I need the main plate of a small robot gripper: jaws below it, servo above. Datum: wrist axis, x toward the jaws, y across.

The servo stands upside down with its output at (5, 0), pointing down. Its 22.8 x 12.2 mm case is centred at x = -0.3 and comes through; its ears, 32.3 mm long, rest on top. Jaw pivots, M3, are at (22.5, ±8.25). Their screws also hold the clamp over the front ear; two more M3 screws, at (-19, ±7.5), hold the one over the rear ear. Two wrist lugs, 3 mm thick, stand on the plate at y = ±9.7, each with a tab from x = 3.5 to 13. Behind x = 1 the forearm's links leave 11.4 mm to the left of the centreline and 14.4 to the right. The 40 g payload hangs at x = 48.5. Every gram here loads the shoulder servo. Indoors, 1,000 a year.

Since weight at the end of the arm costs shoulder torque, the outline keeps close to its screws. It is 3 mm acrylic, laser cut.

The front is 26 mm wide and ends 4 mm ahead of the jaw pivots. Behind x = 1 it narrows to 22 mm, which leaves 0.4 mm to the link on the left, the nearer one, and it ends 3.5 mm behind the rear screws.

The servo's window is 23.1 x 12.5. The ears overlap its ends by about 4.6 mm and sit there. The lugs' tabs get slots of 9.7 x 3.2.

The weak place is beside the window, where the slots leave strips of 1.85 mm inside and 1.7 mm outside. Together they are 7.1 mm wide. The payload acts 45 mm ahead of their rear end: 0.39 N × 45 mm on 7.1 × 9/6 = 10.7 mm³ gives about 1.6 MPa. That is fine in use, but a hard knock would break it here first.

CAD program (CadQuery, mm):

```python
"""Gripper floor. z = 0 is its underside, 7.4 below the wrist's axis; z points up, to the servo."""

import cadquery as cq

SHEET = 3  # black cast acrylic, gauged to 0.1 either way: all flat pieces
PLAY = 0.2  # in slots, and between links that move on each other
LAYER = SHEET + PLAY
M3_HOLE = 3.2
SERVO_L, SERVO_W, SERVO_AX = 22.8, 12.2, 6.1
SERVO_MID = SERVO_AX - SERVO_L / 2
SERVO_WINDOW = (SERVO_L + 0.3, SERVO_W + 0.3)
TURRET_HALF = 25.5
Y_RODS = -TURRET_HALF + LAYER
Y_ELBOW_PLATE = Y_RODS + LAYER
Y_RIGHT_BEAM = Y_ELBOW_PLATE + LAYER
Y_CRANK = -Y_RIGHT_BEAM - SHEET
Y_DRIVE_ROD = Y_CRANK - LAYER
Y_LEFT_FOREARM = Y_DRIVE_ROD - LAYER
Y_WRIST_SPACER = Y_RODS + LAYER
Y_RIGHT_LUG, Y_LEFT_LUG = Y_WRIST_SPACER + SHEET, Y_LEFT_FOREARM - LAYER
GRIP_Y = (Y_RIGHT_LUG + Y_LEFT_LUG + SHEET) / 2
GRIP_HALF = GRIP_Y - Y_RIGHT_LUG
GRIP_SERVO_X = 5
GRIP_FRONT_X, GRIP_FRONT_HALF, GRIP_CORNER_R = 26.5, 13, 3
GRIP_WAIST_X, GRIP_REAR_SCREW, GRIP_RIM = 1, (-19, 7.5), 3.5  # the plates' tails pass between the forearms
LUG_TAB = (3.5, 13)
JAW_X = 22.5
JAW_MODULE = 1.5
JAW_TEETH = 11
JAW_Y = JAW_MODULE * JAW_TEETH / 2
SIDES = (-1, 1)


def span(x0, x1, y0, y1, radius):
    """A rectangular plate with rounded corners."""
    return (
        cq.Workplane("XY")
        .moveTo((x0 + x1) / 2, (y0 + y1) / 2)
        .rect(x1 - x0, y1 - y0)
        .extrude(SHEET)
        .edges("|Z")
        .fillet(radius)
    )


GRIP_SCREWS = [(x, side * y) for x, y in ((JAW_X, JAW_Y), GRIP_REAR_SCREW) for side in SIDES]


def grip_blank():
    rear_x, rear_y = GRIP_REAR_SCREW
    front = span(GRIP_WAIST_X, GRIP_FRONT_X, -GRIP_FRONT_HALF, GRIP_FRONT_HALF, GRIP_CORNER_R)
    rear = span(rear_x - GRIP_RIM, JAW_X, -rear_y - GRIP_RIM, rear_y + GRIP_RIM, GRIP_RIM)
    return (
        front.union(rear)
        .faces(">Z")
        .workplane(origin=(0, 0, 0))
        .pushPoints(GRIP_SCREWS)
        .hole(M3_HOLE)
        # Clears an MG90S case
        .pushPoints([(GRIP_SERVO_X + SERVO_MID, 0)])
        .rect(*SERVO_WINDOW)
        .cutThruAll()
    )


plate = (
    grip_blank()
    .faces(">Z")
    .workplane(origin=(0, 0, 0))
    .pushPoints([(sum(LUG_TAB) / 2, side * (GRIP_HALF - SHEET / 2)) for side in SIDES])
    .rect(LUG_TAB[1] - LUG_TAB[0] + PLAY, LAYER)
    .cutThruAll()
)

result = plate
```
